- Passes a lock nut's force to a bearing's inner ring that lies out of the nut's reach, inside a housing. It turns with the spindle at 300 rpm.
- Datum: the rear face of that inner ring, 25 mm bore and 32 mm outside.
- Spindle: 25 mm.
- Lock nut and tab washer: the washer's front face is 13 mm behind the datum; the nut presses on it up to 32 mm diameter.
- A still ring with a 32 mm bore surrounds the space from the datum to 8 mm behind. The housing ends 9 mm behind.
- Load: the nut's clamping force, and 739 N of thrust through the bearing.
- 500 a year.

The nut can't enter the still ring, so this sleeve bridges the 13 mm from washer to bearing. C45 turned from bar, with a black finish, is stiff enough to keep the nut's clamping force.

Two diameters do the work. The front part is 30 mm, which runs with 1 mm of air inside the still ring and lands only on the inner ring. After the chamfers its end face has about 144 mm², so the thrust adds only 5 MPa. The last 3.5 mm widen to 36 mm, so the washer is backed over the nut's full 32 mm. That rim begins 9.5 mm from the bearing, 0.5 mm behind the housing.

The bore is 25.1 mm, to slide over the spindle's thread and journal.

The part in build123d (millimetres):

```python
"""Clamp ring. Its rear face, on the washer, is at z = 0; z points forward, and the brief's datum is at z = 13."""

from build123d import *

EDGE = 0.5  # broken edges and lead-ins
SPACER_BORE, SHOULDER_D = 25.1, 30
CLAMP_RING_D, CLAMP_RING_L, CLAMP_RING_RIM = 36, 13, 3.5


def broken(corners):
    """An outline of (diameter, z) corners, in which a third number chamfers that corner."""
    points = []
    for k, (d, z, *size) in enumerate(corners):
        if not size:
            points.append((d, z))
            continue
        for other in (corners[k - 1], corners[k + 1]):
            way = Vector((other[0] - d) / 2, other[1] - z).normalized() * size[0]
            points.append((d + 2 * way.X, z + way.Y))
    return points


def half_section(outside, inside=None):
    """Half the section of a turned piece. Both outlines are (diameter, z) corners from the rear face to the front face."""
    inside = inside or [(0, outside[0][1]), (0, outside[-1][1])]
    corners = [*outside, *inside[::-1]]
    points = broken([corners[-1][:2], *corners, corners[0][:2]])[1:-1]
    with BuildSketch(Plane.XZ) as section:
        Polygon(*[(d / 2, z) for d, z in points], align=None)
    return section.sketch


CLAMP_RING = ([(CLAMP_RING_D, 0, EDGE), (CLAMP_RING_D, CLAMP_RING_RIM, EDGE), (SHOULDER_D, CLAMP_RING_RIM), (SHOULDER_D, CLAMP_RING_L, 0.3)],
              [(SPACER_BORE, 0, EDGE), (SPACER_BORE, CLAMP_RING_L, EDGE)])

with BuildPart() as ring:
    revolve(half_section(*CLAMP_RING), Axis.Z)

result = ring.part
```
